One half of a toy-sized gearbox, on the side away from the wheel. Datum: output axis at the seam; X toward the nose, Z outward from the seam.
- Outside: side face at Z 9.4, 22.5 mm high there; M3 through holes at X -20.6, Y ±8.75. A flat bracket lies on this face from X -26.5 to -14.7.
- Output shaft: 5.4 mm, with a thrust face at Z 7.8 and 5.5 N on its bearing from the wheel's weight and side force.
- Fixed gear pin: 2 mm, at X -11.25, ending at Z 9.6. A gear hub runs against this half at Z 7.4.
- Gears inside: radius 9.5 mm about the output axis up to Z 1.3; 7.7 mm about the pin up to Z 4.6.
- Motor: axis in the seam, front face at X -26, can 20 x 15 mm, front boss 6 mm.
- Elastic strap, with a 4.4 mm wide window, pulls the motor home with 5.5 N on this half.
- Other half: sockets 1.7 mm wide and 2.5 mm deep at X 8.5, Y ±8.5; pilot holes for 1.7 x 14 mm screws at X -24, Y ±7.2.
- Greased. 80,000 a year.

At 80,000 a year this is an injection moulding. ABS keeps its size well enough to hold the gear centres, and the bearing load is low: 5.5 N on 5.4 x 1.1 mm is 0.9 MPa, so a plain greased hole of 5.6 mm will do.

The half is a cup with 1.2 mm walls, open at the seam. Its sides lean by 2°, so they are 22.5 mm apart at the face and 23.2 mm at the seam. Drafted bosses carry the screw holes.

The gear pin stands in a closed seat of 2.05 mm. It ends beyond the side face, so a small bump outside covers it with 1.6 mm of plastic. The boss around the seat ends at Z 7.4 and carries the gear hub.

Two 1.6 mm pegs line up the halves, and the screw heads sink 1.6 mm into the face. Half of a flat-sided neck holds the can, and a 6.05 mm seat centres the motor's boss. The strap's hook is ramped toward the motor, so the strap slides on and catches.

The part in CadQuery (millimetres):

```python
"""Inner case. The half away from the wheel: it carries the gear pin, the pegs and the screw heads."""

import math
import cadquery as cq

CASE_HALF = 9.4  # TT gearmotor: 18.8 thick
CASE_Y, SIDE_DRAFT = 11.6, 2  # at the seam; the draft leaves the TT gearmotor's 22.5 at the faces
CASE_NOSE, CASE_BACK, CASE_CORNER, CASE_EDGE = 11.5, -26.5, 4.5, 0.4
CASE_WALL, CASE_DRAFT, HOLE_DRAFT = 1.2, 1.5, 0.6
NECK_END, NECK_R, NECK_FLAT = -37, 11.2, 8.7
LUG, LUG_HALF, LUG_HOLE = 5, 1.6, 2.5  # on the nose
HOOK_X, HOOK_L, HOOK_TOP, HOOK_W, HOOK_H = -30.5, 3.2, 0.8, 4, 1.5
MOUNT_X, MOUNT_Y, MOUNT_HOLE, MOUNT_BOSS = -20.6, 8.75, 3.2, 5.2  # TT gearmotor: two M3 holes 17.5 apart
CASE_SCREW_X, CASE_SCREW_Y, CASE_SCREW_BOSS = -24, 7.2, 4
CASE_SCREW_HEAD = 3.2
CASE_SCREW_SINK = 1.6
CASE_SCREW_CLEAR = 1.9
PEG_AT, PEG_D, PEG_H, PEG_BOSS = 8.5, 1.6, 2, 3.6
BUMP_D, BUMP_H = 4, 1.8  # over the gear pin's seat
JOURNAL_BOSS, JOURNAL_Z = 8, 8
PIN_D = 2
PIN_Z = -9.6  # the pin's end; this and CROWN_Z count Z toward the wheel, against the part's own Z
PIN_BOSS = 4
RUN, SEAT, SNUG = 0.2, 0.1, 0.05  # on the diameter: running fit between mouldings, locating fit, seat that sets a mesh
LEAD_IN = 0.3
SLOW_MODULE, SLOW_PINION, SLOW_WHEEL = 0.75, 10, 20  # module and teeth
PIN_X = -SLOW_MODULE * (SLOW_PINION + SLOW_WHEEL) / 2
CROWN_Z = (-7.4, -4.6, -3.4, 1)  # the gear that runs against this half: end of its hub, back and front of its wheel, end of its pinion
SHAFT_D = 5.4
MOTOR_X = -26
MOTOR_R = 10
MOTOR_FLAT = 7.5
FRONT_BOSS = 6


def slope(degrees):
    return math.tan(math.radians(degrees))


def pair(x, y):
    return [(x, y), (x, -y)]


def ring(*points):
    """A body turned about Z from (radius, height) corners."""
    return cq.Workplane("XZ").polyline(points).close().revolve(360, (0, 0), (0, 1))


def drafted(d, z0, z1, angle):
    """A round boss or core pin: d across at z0, narrowing toward z1."""
    return ring((0, z0), (d / 2, z0), (d / 2 - abs(z1 - z0) * slope(angle), z1), (0, z1))


def bore(d, z0, z1):
    """A straight bore from z0 to z1, with a lead-in at its mouth."""
    return ring((0, z0), ((d + LEAD_IN) / 2, z0), (d / 2, z0 + math.copysign(LEAD_IN, z1 - z0)), (d / 2, z1), (0, z1))


def case_block(inset, back):
    """The drafted block of a case half, or the room in it."""
    nose = CASE_NOSE - inset
    outline = (
        cq.Sketch()
        .push([((nose + back) / 2, 0)])
        .rect(nose - back, 2 * (CASE_Y - inset))
        .reset()
        .vertices(">X")
        .fillet(CASE_CORNER - inset)
    )
    return cq.Workplane("XY").placeSketch(outline).extrude(CASE_HALF - inset, taper=SIDE_DRAFT)


def along_motor(d, flats, x0, x1):
    """Half a double-D section about the motor's axis, from x0 back to x1; both ends lean in by the draft."""
    block = (
        cq.Workplane("XY", origin=((x0 + x1) / 2, 0, 0))
        .rect(x0 - x1, 4 * CASE_Y)
        .extrude(flats / 2, taper=HOLE_DRAFT)
    )
    return cq.Workplane("YZ", origin=(x1, 0, 0)).circle(d / 2).extrude(x0 - x1).intersect(block)


def case_half(pin_boss_z):
    """What both halves share: a cup open toward -Z, with its seam at z = 0."""
    floor = CASE_HALF - CASE_WALL
    neck = along_motor(2 * NECK_R, 2 * NECK_FLAT, CASE_BACK + 1, NECK_END)
    # size 130 motor: the can's pocket and the seat of its front boss
    pocket = along_motor(2 * MOTOR_R + RUN, 2 * MOTOR_FLAT + SEAT, MOTOR_X + MOTOR_FLAT * slope(HOLE_DRAFT), NECK_END - 1)
    front_seat = (
        cq.Workplane("YZ", origin=(MOTOR_X - 1, 0, 0))
        .circle((FRONT_BOSS + SNUG) / 2)
        .extrude(CASE_WALL + 2)
    )

    room = case_block(CASE_WALL, MOTOR_X + CASE_WALL).faces(">Z").edges().fillet(CASE_EDGE)
    for at, d in (
        ((MOUNT_X, MOUNT_Y), MOUNT_BOSS),
        ((CASE_SCREW_X, CASE_SCREW_Y), CASE_SCREW_BOSS),
        ((CASE_SCREW_X + 1, CASE_Y - CASE_WALL - 0.5), CASE_SCREW_BOSS),
        ((PEG_AT, PEG_AT), PEG_BOSS),
    ):
        boss = drafted(d + 2 * floor * slope(HOLE_DRAFT), floor, 0, HOLE_DRAFT)
        for x, y in pair(*at):
            room = room.cut(boss.translate((x, y, 0)))
    room = room.cut(drafted(JOURNAL_BOSS, floor, JOURNAL_Z, CASE_DRAFT))
    room = room.cut(drafted(PIN_BOSS, floor, pin_boss_z, CASE_DRAFT).translate((PIN_X, 0, 0)))

    lug = (
        cq.Workplane("XY", origin=(CASE_NOSE + (LUG - 1) / 2, 0, 0))
        .rect(LUG + 1, LUG)
        .extrude(LUG_HALF, taper=CASE_DRAFT)
    )
    # the strap's hook, with a ramp toward the motor
    hook = (
        cq.Workplane("XZ")
        .moveTo(HOOK_X, NECK_FLAT)
        .lineTo(HOOK_X, NECK_FLAT + HOOK_H)
        .lineTo(HOOK_X - HOOK_TOP, NECK_FLAT + HOOK_H)
        .lineTo(HOOK_X - HOOK_L, NECK_FLAT)
        .close()
        .extrude(HOOK_W / 2, both=True)
    )
    half = (
        case_block(0, CASE_BACK)
        .faces(">Z")
        .edges()
        .fillet(CASE_EDGE)
        .union(neck)
        .union(lug)
        .union(hook)
        .cut(room)
        .cut(pocket)
        .cut(front_seat)
        .cut(bore(SHAFT_D + RUN, JOURNAL_Z, CASE_HALF))
    )
    mount_hole = drafted(MOUNT_HOLE + 2 * CASE_HALF * slope(HOLE_DRAFT), 0, CASE_HALF, HOLE_DRAFT)
    for x, y in pair(MOUNT_X, MOUNT_Y):
        half = half.cut(mount_hole.translate((x, y, 0)))
    return half.cut(drafted(LUG_HOLE, 0, LUG_HALF, CASE_DRAFT).translate((CASE_NOSE + LUG / 2, 0, 0)))


boss_z = -CROWN_Z[0]
seat = CASE_HALF - CASE_SCREW_SINK
case = (
    case_half(boss_z)
    .union(drafted(BUMP_D, CASE_HALF, CASE_HALF + BUMP_H, CASE_DRAFT).translate((PIN_X, 0, 0)))
    .faces(">Z")
    .edges()
    .fillet(CASE_EDGE)
    .cut(bore(PIN_D + SNUG, boss_z, -PIN_Z).translate((PIN_X, 0, 0)))
)
for x, y in pair(PEG_AT, PEG_AT):
    case = case.union(drafted(PEG_D, 0, -PEG_H, CASE_DRAFT).translate((x, y, 0)))
case = case.faces("<Z").edges().chamfer(LEAD_IN)
for x, y in pair(CASE_SCREW_X, CASE_SCREW_Y):
    case = case.cut(drafted(CASE_SCREW_CLEAR + 2 * seat * slope(HOLE_DRAFT), 0, seat, HOLE_DRAFT).translate((x, y, 0)))
    case = case.cut(drafted(CASE_SCREW_HEAD + RUN, CASE_HALF, seat, CASE_DRAFT).translate((x, y, 0)))

result = case
```
